In a small four-stage gearbox, this stepped gear takes the drive from an idler to the output wheel. It must survive a stalled car.

Take the motor's axis as height zero. Your gear turns on a fixed 2 mm steel pin; idler and output share an axis 11.25 mm away. All teeth are module 0.5.
- Idler pinion: 18 teeth, no shift, heights 0.65 to 4.8; ratio 1.5:1
- Output wheel: 32 teeth, shift -0.3, tip radius 8.4 mm, heights 5.15 to 7.75; ratio 32:13
- On the pin: another gear ends at 1.1, and a fixed nub begins at 7.9
- The motor's pinion passes beneath, 4.65 mm and more from the pin, with its tips up to height 2.7

Stall puts 32.5 N mm on your gear; in normal running it turns at about 540 rpm in grease. Quantity: 40,000 a year.

The ratios give a wheel of 27 teeth and a pinion of 13, moulded together in acetal so that no joint has to carry the torque.

The wheel's height is tight. Its tips reach 7.3 mm from the pin, over the motor's pinion and under the output wheel. Placed from 3.0 to 4.8, it clears them by 0.3 and 0.35 mm. A plain 4 mm foot holds it up there, down to 1.2, just above the gear below.

The pinion carries the larger force: 32.5 / 3.25 = 10 N at stall. It is 3 mm long, to 7.8, and covers the whole 2.6 mm of the output wheel. With a form factor of about 0.3, the tooth root sees 10 / (2.6 x 0.5 x 0.3) = 26 MPa, which acetal bears for a short stall. A +0.3 shift matches the output wheel and strengthens the roots. The bore is 2.1 mm, with a 0.3 mm lead-in for the pin.

CAD program (FreeCAD, mm):

```python
"""Second gear."""

import math
import FreeCAD as App
import Part
from FreeCAD import Vector


class Gear:
    def __init__(self, teeth, shift, addendum, dedendum, z0, z1, thinned=0):
        self.teeth, self.shift = teeth, shift
        self.addendum, self.dedendum = addendum, dedendum
        self.z0, self.z1 = z0, z1
        self.thinned = thinned


lead_in = 0.3
module, pressure_angle, backlash = 0.5, 20, 0.1
crown_wheel = Gear(26, -0.5, 1.15, 1.2, -2.85, -1.68, backlash)
crown_pinion = Gear(9, 0.45, 0.95, 1.45, crown_wheel.z0, 1.1)
second_wheel = Gear(27, 0, 1.1, 1.3, 3, 4.8, backlash)
second_pinion = Gear(13, 0.3, 1.05, 1.3, second_wheel.z1, 7.8)  # the last stage is wide, to bear a stall
gear_bore = 2.1
end_play = 0.1
second_foot = crown_pinion.z1 + end_play


def polar(radius, angle, z):
    return Vector(radius * math.cos(angle), radius * math.sin(angle), z)


def involute(angle):
    return math.tan(angle) - angle


def half_tooth(gear, radius):
    """Half the angle that a tooth takes up at that radius."""
    alpha, pitch_r = math.radians(pressure_angle), module * gear.teeth / 2
    thickness = module * (math.pi / 2 + 2 * gear.shift * math.tan(alpha)) - gear.thinned
    return thickness / (2 * pitch_r) + involute(alpha) - involute(math.acos(min(1, pitch_r * math.cos(alpha) / radius)))


def gear_face(gear):
    """Involute spur teeth on the gear's lower face, the first one on +x."""
    pitch_r = module * gear.teeth / 2
    tip, root = pitch_r + module * (gear.shift + gear.addendum), pitch_r + module * (gear.shift - gear.dedendum)
    start = pitch_r * math.cos(math.radians(pressure_angle))  # the base circle, outside the root
    pitch = 2 * math.pi / gear.teeth

    def flank(r, side, i):
        return polar(r, i * pitch + side * half_tooth(gear, r), gear.z0)

    edges = []
    for i in range(gear.teeth):
        gap = polar(root, (i + 0.5) * pitch, gear.z0)
        edges += [
            Part.LineSegment(flank(root, -1, i), flank(start, -1, i)).toShape(),
            Part.Arc(flank(start, -1, i), flank((start + tip) / 2, -1, i), flank(tip, -1, i)).toShape(),
            Part.LineSegment(flank(tip, -1, i), flank(tip, 1, i)).toShape(),
            Part.Arc(flank(tip, 1, i), flank((start + tip) / 2, 1, i), flank(start, 1, i)).toShape(),
            Part.LineSegment(flank(start, 1, i), flank(root, 1, i)).toShape(),
            Part.Arc(flank(root, 1, i), gap, flank(root, -1, (i + 1) % gear.teeth)).toShape(),
        ]
    return Part.Face(Part.Wire(edges))


wheel, pinion = [
    gear_face(stage).extrude(Vector(0, 0, stage.z1 - stage.z0)) for stage in (second_wheel, second_pinion)
]
hub = Part.makeCylinder(2, second_wheel.z0 - second_foot, Vector(0, 0, second_foot))
gear = wheel.fuse(pinion).fuse(hub).removeSplitter()

bore = Part.makeCylinder(gear_bore / 2, second_pinion.z1 - second_foot + 2, Vector(0, 0, second_foot - 1))
countersink = Part.makeCone(
    gear_bore / 2, gear_bore / 2 + lead_in, lead_in, Vector(0, 0, second_pinion.z1 - lead_in)
)
gear = gear.cut(bore).cut(countersink).removeSplitter()

result = gear
Part.show(result)
```
